Four motors on each robot arm need the same box, where their leads are joined: 240 a year. Measure x from the motor's rear end toward its shaft, y from the centreline, and z outward from the flat seat.

The seat has two M5 threads at x = 26, y = ±18, with a 14 mm lead way between them. The smallest motor is only 90 mm wide, and its corners are rounded to 10 mm, so there the seat is flat over 70 mm; it ends at x = 50.

Inside goes a circuit board of 32 x 66 mm, its long side along y, held by two M3 screws 60 mm apart. Wires pass beneath it, and its plugs stand 24 mm above its underside with their leads bending over the top. An M4 earth screw is needed too. Two leads, up to 9.5 mm thick, leave through M16x1.5 glands, slanting outward and toward the shaft at 45 degrees. It must open for service, and keep coolant out.

Milled from a 6061 block, the box needs no mould and gives solid metal for the threads. It is 100 x 82 x 52 mm, so it stays within the 90 mm motor. It overhangs the 70 mm flat by 6 mm on each side, but every hole in its underside lies within 32 mm of the centreline and short of x = 46, so sealant on the flat can close them all.

The shaft end is cut off at 45 degrees, 26 mm along each side. Both gland threads go square into that face, 40 mm apart.

The inside has two levels. Below z = 10 it is 52 mm wide and leaves a ledge 8 mm wide along each side. The board bridges the ledges, its M3 screws go into them, and the wires run underneath. The earth screw uses the same ledge. Above the board the room opens to 68 mm, with 42 mm of height: 24 for the plugs and 18 for the bends.

The room's corners are cut across, which leaves metal for four M3 lid screws. The floor is 4 mm thick, the side walls 7.

The part in CadQuery (millimetres):

```python
"""Terminal box."""

import cadquery as cq

PITCH = {3: 0.5, 4: 0.7, 5: 0.8, 6: 1, 8: 1.25, 10: 1.5, 12: 1.75, 16: 2}
CLEAR = {3: 3.4, 4: 4.5, 5: 5.5, 6: 6.6, 8: 9, 10: 11, 12: 13.5, 16: 17.5}
TERMINAL_SIZE, TERMINAL_SLANT, TERMINAL_WALL, TERMINAL_FLOOR = (100, 82, 52), 26, 7, 4
TERMINAL_X, TERMINAL_SCREWS, TERMINAL_WAY, GLAND_Y = 26, 36, 14, 20
LID_INSET = 5.5
BOARD_X = 44
BOARD_Z = 10
BOARD_SCREWS = 60
TERMINAL_EARTH = (21, -29.8)


def corners(along, across):
    return [(i * along / 2, j * across / 2) for i in (-1, 1) for j in (-1, 1)]


LID_L = TERMINAL_SIZE[0] - TERMINAL_SLANT
LID_SCREWS = [(LID_L / 2 + u, v) for u, v in corners(LID_L - 2 * LID_INSET, TERMINAL_SIZE[1] - 2 * LID_INSET)]
GLAND_FACE = cq.Plane((TERMINAL_SIZE[0] - TERMINAL_SLANT / 2, 0, TERMINAL_SIZE[2] - TERMINAL_SLANT / 2), (0, 1, 0), (1, 0, 1))
GLAND_AT = [(-GLAND_Y, 0), (GLAND_Y, 0)]
BOARD_AT = [(BOARD_X, -BOARD_SCREWS / 2), (BOARD_X, BOARD_SCREWS / 2)]


def terminal_room(z, height, ledges=False):
    """The box's inside, above or below the ledges that carry the board."""
    near, far, half = TERMINAL_WALL, LID_L - 5, TERMINAL_SIZE[1] / 2 - TERMINAL_WALL
    if ledges:
        points = [(near, 8 - half), (far, 8 - half), (far, half - 8), (near, half - 8)]
    else:
        points = [(near, 8 - half), (near + 8, -half), (far - 8, -half), (far, 8 - half), (far, half - 8), (far - 8, half), (near + 8, half), (near, half - 8)]
    return cq.Workplane("XY", origin=(0, 0, z)).polyline(points).close().extrude(height).edges("|Z").fillet(6.5)


long, wide, high = TERMINAL_SIZE
box = (
    cq.Workplane("XY")
    .box(long, wide, high, centered=(False, True, False))
    .edges("|Z")
    .fillet(4)
    .cut(cq.Workplane(GLAND_FACE).rect(120, 80).extrude(30))
    .cut(terminal_room(BOARD_Z, high))
    .cut(terminal_room(TERMINAL_FLOOR, BOARD_Z, ledges=True))
)

# box screws and leads
box = (
    box.copyWorkplane(cq.Workplane("XY", origin=(0, 0, TERMINAL_FLOOR)))
    .pushPoints([(TERMINAL_X, way * TERMINAL_SCREWS / 2) for way in (-1, 1)])
    .hole(CLEAR[5], TERMINAL_FLOOR)
    .pushPoints([(TERMINAL_X, 0)])
    .hole(TERMINAL_WAY, TERMINAL_FLOOR)
)

# lid: M3 threads, with the pilot three pitches deeper
box = (
    box.copyWorkplane(cq.Workplane("XY", origin=(0, 0, high)))
    .pushPoints(LID_SCREWS)
    .hole(3, 8)
    .pushPoints(LID_SCREWS)
    .hole(3 - PITCH[3], 8 + 3 * PITCH[3])
)

# board and earth
box = (
    box.copyWorkplane(cq.Workplane("XY", origin=(0, 0, BOARD_Z)))
    .pushPoints(BOARD_AT)
    .hole(3, BOARD_Z)
    .pushPoints([TERMINAL_EARTH])
    .hole(4, BOARD_Z)
)

# glands: M16 x 1.5 threads, their pilots and the ways into the room
box = (
    box.copyWorkplane(cq.Workplane(GLAND_FACE))
    .pushPoints(GLAND_AT)
    .hole(16, 10)
    .pushPoints(GLAND_AT)
    .hole(16 - 1.5, 10 + 3 * 1.5)
    .pushPoints(GLAND_AT)
    .hole(11, 34)
)

result = box
```
